When a toaster's handle reaches the bottom, this part closes the mains switch by spreading two live spring blades. It is screwed to the front of a steel plate that travels 65 mm down. Heights z are from the worktop with the plate up, and y is from the wedge's middle. The plate has two holes for 2.2 mm screws, 6.5 mm long, at y = ±5, z = 124. The blades are fixed, 8 mm wide and centred 10.5 mm in front of the plate. Their inner faces are at y = ±9.5 up to z = 59, then lean outwards. They must stay untouched until the last 7 mm or so of travel, and end 4 mm further apart on each side at z = 57. A 3.9 N spring has to pull the wedge out again. The chamber beside it is hot; yearly need 100,000.

The wedge touches live blades on one side and earthed steel on the other, so it is moulded in flame-retardant, glass-filled PBT, which also keeps its shape in the heat.

Its nose is 15 mm wide and enters with 2 mm to spare on each side. The flanks widen to 27 mm over 7 mm of height, so each blade is pushed from 9.5 to 13.5 mm. Above that the sides run straight. With the lever down the blades press on their lower edges, and only friction, about 1.5 N, resists the 3.9 N spring.

The body stands 17.5 mm out from the plate, 3 mm beyond the blades' far edge. It is cored from the front to 2 mm walls, and two posts inside, with holes 7 mm deep, take the screws, which reach 5 mm in past the 1.5 mm plate. The mould parts at the back, with half a degree of draft and no slides.

CAD program (FreeCAD, mm):

```python
"""Wedge. Spreads the two moving blades in the last 7 mm of the stroke."""

import math

import FreeCAD as App
import Part
from FreeCAD import Vector

THICK = 1.52
WALL = 2
DRAFT = 1
SMALL_PILOT = 1.75
LATCH_X = -80
FACE_X = LATCH_X - THICK
UNIT_SCREWS = 10
UNIT_Z = 124
LATCH_Z = 115
WEDGE_W = 27
SWITCH_X = -92
BLADE_W = 8
MOVING_Y = 9.5
BOTH = (-1, 1)

long, half, nose = FACE_X - SWITCH_X + BLADE_W / 2 + 3, WEDGE_W / 2, MOVING_Y - 2


def outline(x, inset):
    """The corners of the outline in the plane at x, with every side moved in by inset."""
    slope = math.atan2(7, half - nose)
    low = nose - inset * math.tan(slope / 2)
    wide = half - inset
    shoulder = LATCH_Z + 7 + inset * math.tan((math.pi / 2 - slope) / 2)
    return [
        Vector(x, -low, LATCH_Z + inset),
        Vector(x, low, LATCH_Z + inset),
        Vector(x, wide, shoulder),
        Vector(x, wide, UNIT_Z + 6 - inset),
        Vector(x, -wide, UNIT_Z + 6 - inset),
        Vector(x, -wide, shoulder),
    ]


def drafted(start, end):
    """A solid with flat sides between two outlines."""
    loops = [start, end]
    for i in range(len(start)):
        loops.append([start[i - 1], start[i], end[i], end[i - 1]])
    faces = [Part.Face(Part.makePolygon(loop + [loop[0]])) for loop in loops]
    return Part.makeSolid(Part.makeShell(faces))


flare = long * math.tan(math.radians(DRAFT / 2))
body = drafted(outline(0, 0), outline(-long, flare))

# The pocket is drawn at its wide, open end and narrows towards the floor.
pocket = drafted(outline(-WALL - long, WALL - flare), outline(-WALL, WALL))

forward = Vector(-1, 0, 0)
screws = [Vector(0, k * UNIT_SCREWS / 2, UNIT_Z) for k in BOTH]
posts = [Part.makeCone(2.5, 2.4, 7, p, forward) for p in screws]
pilots = [Part.makeCylinder(SMALL_PILOT / 2, 7, p, forward) for p in screws]

result = body.cut(pocket).multiFuse(posts).cut(pilots).removeSplitter()
Part.show(result)
```
